In a drone's motor the shaft turns in two ball bearings, and one screw in the shaft's end pulls everything on it tight. That pull must go from one bearing's inner ring to the other's without loading the balls.

Give us the part between the rings:
- Bearings: type 6001. The inner rings are 12 mm in bore and 17.1 mm outside, and 11 mm apart, face to face.
- Shaft: 12.01 mm, straight through.
- The outer rings and seals stand still and must not be touched.
- Screw: M5, up to 6 kN.
- Speed up to 4,000 rpm, so it must run true.
- Motor heat; closed in by the bearings' seals.
- 1,200 a year.

A ring 11 mm long closes the path from inner ring to inner ring, so the screw clamps the rings solidly and the balls feel nothing of it.

Its bore is 12.1 mm, an easy slide on the shaft with 0.05 mm a side, too little to upset the balance. The outside is 15.88 mm, a 5/8 inch bar left as bought. That is 0.6 mm a side inside the rings' own edge, so the spacer stays clear of the seals.

The section is 0.785 x (15.88² - 12.1²) = 83 mm². Under 6 kN it bears 72 MPa, well within 6061-T6, so steel would only add mass.

What matters is that the ends are parallel: a slanting end would tilt the inner rings and bend the shaft. So the part is bored, faced and cut off on a lathe rather than sawn from tube. It stays bare, as a coating would only add to the length.

The part in FreeCAD (millimetres):

```python
"""Shaft spacer."""

import FreeCAD as App
import Part
from FreeCAD import Vector

BEARING_BORE = 12
BEARING_W = 8
BEARING_Z = (5, 24)

BEARING_GAP = BEARING_Z[1] - BEARING_Z[0] - BEARING_W
SHAFT_SPACER = (BEARING_BORE + 0.1, 15.875, BEARING_GAP)  # it takes the end screw's pull past the balls


def make_ring(bore, outside, thickness):
    ring = Part.makeCylinder(outside / 2, thickness)
    return ring.cut(Part.makeCylinder(bore / 2, thickness))


result = make_ring(*SHAFT_SPACER)
Part.show(result)
```
